Close the rear end of a 12 mm air cylinder; each slide has two, so 6,000 a year.

Depths are from the body's rear face. The bore's mouth is 13 mm wide to a depth of 5, then a cone of 20 degrees a side leads down to 12 mm. A circlip holds the closure: its inner face lies 2.2 deep, and it covers a ring from 9.6 mm across to the mouth. An O-ring of 9 × 1.5 seals in the 12 mm bore.

A 2.5 mm air hole enters the bore from the side, centred 12 deep. The O-ring must stay behind it, and air must still reach the piston, which comes no nearer than 16.8. Pressure is 7 bar, with a proof test at 10.5 bar, from -10 to 60 °C. The closure must go in from the rear without damage to its seal, and may move slightly.

At proof pressure the cap holds only 1.05 × 113 = 119 N, which puts about 2 MPa on the circlip's face. Moulded acetal carries that and needs no finishing.

The 11.8 mm nose enters the bore, a 20 degree cone matches the lead-in, and the 12.8 mm back sits in the mouth. At 8.95 long it keeps 0.3 of end play between cone and circlip, which allows for moulding scatter.

The O-ring groove has a 9.6 mm floor, so the 1.5 mm cord is squeezed into 1.2, or 20%. It starts 1.6 behind the face, more than 1 mm clear of the air hole. The nose's tip overlaps the hole by only 0.4.

A 6.4 mm hollow from the rear leaves a 2 mm end wall and 1.6 under the groove, so that the section cools without heavy sinks. It has 1 degree of draft and a rounded floor.

The part in CadQuery (millimetres):

```python
"""Head cap. z = 0 faces the piston; it is cored from the rear."""

import math
import cadquery as cq

EDGE = 0.3  # length of the bevel at the nose's tip
DRAFT = 1
MOUTH_D, MOUTH_DEEP = 13, 5  # the ends of the bores are stepped, so that no seal touches a circlip groove on its way in
LEAD_ANGLE = 20  # the whole step is a cone, which starts wider than every seal and leads it into the bore
LEAD_SLOPE = math.tan(math.radians(LEAD_ANGLE))
CLIP_T = 1
CLIP_EDGE = 1.2
CLIP_PLAY = 0.3  # end play of what lies between step and circlip; the air holds it against the circlip
ORING_GROOVE_D = 9.6
ORING_GROOVE_W = 2.1
CAP_GROOVE_AT = 1.6
CAP_GROOVE_R = 0.5
CAP_D, CAP_NOSE_D, CAP_NOSE_L, CAP_HOLLOW_D, CAP_FLOOR = 12.8, 11.8, 4.8, 6.4, 2
CAP_CONE = (CAP_D - CAP_NOSE_D) / 2 / LEAD_SLOPE
CAP_L = CAP_NOSE_L + MOUTH_DEEP + (MOUTH_D - CAP_NOSE_D) / 2 / LEAD_SLOPE - CLIP_PLAY - CLIP_EDGE - CLIP_T


def turned(profile):
    """A round piece from its half section (radius, z)."""
    return cq.Workplane("XZ").polyline(profile).close().revolve(360, (0, 0), (0, 1))


def o_ring_groove(r, at):
    return [(r, at), (ORING_GROOVE_D / 2, at), (ORING_GROOVE_D / 2, at + ORING_GROOVE_W), (r, at + ORING_GROOVE_W)]


r, nose = CAP_D / 2, CAP_NOSE_D / 2
cap = turned([(0, 0), (nose - EDGE / 2, 0), (nose, EDGE), *o_ring_groove(nose, CAP_GROOVE_AT), (nose, CAP_NOSE_L), (r, CAP_NOSE_L + CAP_CONE), (r, CAP_L), (0, CAP_L)])
cap = cap.edges("%CIRCLE").edges(cq.selectors.RadiusNthSelector(0)).fillet(CAP_GROOVE_R)
cap = cap.faces(">Z").workplane().circle(CAP_HOLLOW_D / 2).cutBlind(CAP_FLOOR - CAP_L, taper=DRAFT)
cap = cap.edges("%CIRCLE").filter(lambda e: abs(e.Center().z - CAP_FLOOR) < 0.01).fillet(CAP_FLOOR / 2)

result = cap
```
